A window robot sprays mist sideways through its lower wall. This piece fills the opening in that wall and lets the mist out. Coordinates in mm: x across from the body's centre, y along it, z from the glass.

- Opening: 46.3 x 12.6, corners R1.65, centred on y = 11, z = 27.4, in the −x side.
- The wall's outside is at x = −63 at z 36 and −61.2 at z 19, at y = 0; it curves outward along y at R366. It is about 2 thick.
- Behind it a water tank, dropped in later from above, has its face at x = −57.5. A round collar, 15 across, stands out from it to x = −58.7 at z 30.8. In the collar sits the atomiser's silicone ring, its face 11.5 across and square to the mist, so that its upper edge stands out further, to x = −59.9 at z 35.5.
- The mist starts at about (−56, 11, 31) and falls by 20 degrees on its way out. It must not wet the piece more than it has to.
- It must stay in without setting or tools.
- 50,000 a year.

The tank comes in afterwards, so it can do the holding. I give the plate a flange at each end that reaches about 1.5 mm behind the wall and back to x = −57.6, almost touching the tank. Once the tank is in, the plate can move neither out nor in, and needs no screw.

It is an ABS moulding, hollow at the back, with a face 1.6 mm thick that follows the wall's lean and curve and stands 0.6 mm proud of it. The back of its rim stops at x = −59.4, 0.7 mm clear of the collar. The atomiser's ring comes nearer: level with the rim's top, at z 33.5, it stands at x = −59.2, which leaves 0.2 mm, so the rim can't go further back.

The nozzle is a cone, 6.6 mm across at x = −63 and wider outward, so that the spreading mist has room. I lean it by 12 degrees rather than the mist's 20, because its pin must still draw straight out along x. At the mouth the mist's axis runs only about half a millimetre below the cone's.

CAD program (FreeCAD, mm):

```python
"""Nozzle plate."""

from math import atan2, cos, radians, sin, tan

import FreeCAD as App
import Part
from FreeCAD import Vector

DISC_Y = 75
END_R = 69.5
WAIST_X = 63
WAIST_R = (DISC_Y**2 + WAIST_X**2 - END_R**2) / (2 * (END_R - WAIST_X))
WALL = 2
BASE_Z, SEAM_Z = 19, 36
FLOOR_Z = BASE_Z + WALL
BASE_LEAN = 1.8
LAP_H = 2.5
TANK_Y = 11
TANK_X = (-57.5, -41.8)
NOZZLE_Z, NOZZLE_W, NOZZLE_TOP, NOZZLE_PROUD, NOZZLE_D = 28.8, 46, 33.5, 0.6, 6.6
NOZZLE_BACK, NOZZLE_LEAN = -59.4, 12


def outline(inset, z):
    """The waisted outline of the body, drawn in by inset."""
    lean = atan2(DISC_Y, WAIST_X + WAIST_R)
    r = END_R - inset
    x, y = r * cos(lean), DISC_Y - r * sin(lean)
    half = [((x, -y), (WAIST_X - inset, 0), (x, y)), ((x, y), (0, DISC_Y + r), (-x, y))]
    return Part.Wire([Part.Arc(*[Vector(s * u, s * v, z) for u, v in arc]).toShape() for s in (1, -1) for arc in half])


def waisted(rows):
    """A solid through outlines, a row being (inset, z)."""
    return Part.makeLoft([outline(*row) for row in rows], True, True)


def pin(d, x0, x1, y, z, lean=0.6):
    """A boss along x: d across at its tip x1, and wider by the draft towards its root x0."""
    root_r = d / 2 + (x1 - x0) * tan(radians(lean))
    return Part.makeCone(root_r, d / 2, x1 - x0, Vector(x0, y, z), Vector(1, 0, 0))


def block(x0, x1, y0, y1, z0, z1):
    corner = Vector(min(x0, x1), min(y0, y1), min(z0, z1))
    return Part.makeBox(abs(x1 - x0), abs(y1 - y0), abs(z1 - z0), corner)


def rounded(x, y0, y1, z0, z1, r):
    """A rectangle as a wire across x, with corners of radius r."""
    corners = [(y1 - r, z0 + r, -90), (y1 - r, z1 - r, 0), (y0 + r, z1 - r, 90), (y0 + r, z0 + r, 180)]
    arcs = [
        Part.Arc(*[Vector(x, y + r * cos(radians(a)), z + r * sin(radians(a))) for a in (start, start + 45, start + 90)])
        for y, z, start in corners
    ]
    edges = []
    for arc, following in zip(arcs, arcs[1:] + arcs[:1]):
        edges.append(arc.toShape())
        edges.append(Part.LineSegment(arc.EndPoint, following.StartPoint).toShape())
    return Part.Wire(edges)


def nozzle_window(x, grow=0):
    return rounded(x, TANK_Y - NOZZLE_W / 2 - grow, TANK_Y + NOZZLE_W / 2 + grow, FLOOR_Z + 0.2 - grow, NOZZLE_TOP + grow, 1.5 + grow)


def drafted(grow, x0, x1, angle=1):
    """The nozzle window laid at x0 and drawn to x1, narrowing by the angle of draft."""
    narrowing = abs(x1 - x0) * tan(radians(angle))
    return Part.makeLoft([nozzle_window(x0, grow), nozzle_window(x1, grow - narrowing)], True, True)


def base_inside():
    return [(BASE_LEAN + WALL - 0.2, FLOOR_Z), (2.35, SEAM_Z), (2.3, SEAM_Z + LAP_H)]


def behind_nozzle_face(inset=0):
    return waisted([(BASE_LEAN - NOZZLE_PROUD + inset, BASE_Z), (inset - NOZZLE_PROUD, SEAM_Z)])


def nozzle_bore():
    """A cone that leans with the spray as far as its pin can still draw."""
    mouth = Vector(-WAIST_X, TANK_Y, NOZZLE_Z)
    way = Vector(-cos(radians(NOZZLE_LEAN)), 0, -sin(radians(NOZZLE_LEAN)))
    r = lambda z: NOZZLE_D / 2 + z * tan(radians(NOZZLE_LEAN + 1.5))
    return Part.makeCone(r(-6), r(3), 9, mouth - way * 6, way)


back = TANK_X[0] - 0.1
plate = drafted(0, NOZZLE_BACK, -WAIST_X - 4, 0.6).common(behind_nozzle_face())
plate = plate.cut(drafted(-1.3, NOZZLE_BACK, -WAIST_X - 4, 1).common(behind_nozzle_face(1.6)))
boss = pin(NOZZLE_D + 2, -WAIST_X - 1, NOZZLE_BACK, TANK_Y, NOZZLE_Z, 1)
plate = plate.fuse(boss.common(behind_nozzle_face(0.8))).removeSplitter()
plate = plate.cut(nozzle_bore())
# two flanges lie behind the wall, and the tank behind them
for side in (-1, 1):
    y = TANK_Y + side * NOZZLE_W / 2
    flange = block(back, -WAIST_X, y - side * 1.2, y + side * 1.6, FLOOR_Z + 1.8, NOZZLE_TOP - 1.6)
    flange = flange.common(waisted([(inset + 0.1, z) for inset, z in base_inside()]))
    plate = plate.fuse(flange).removeSplitter()

result = plate
Part.show(result)
```
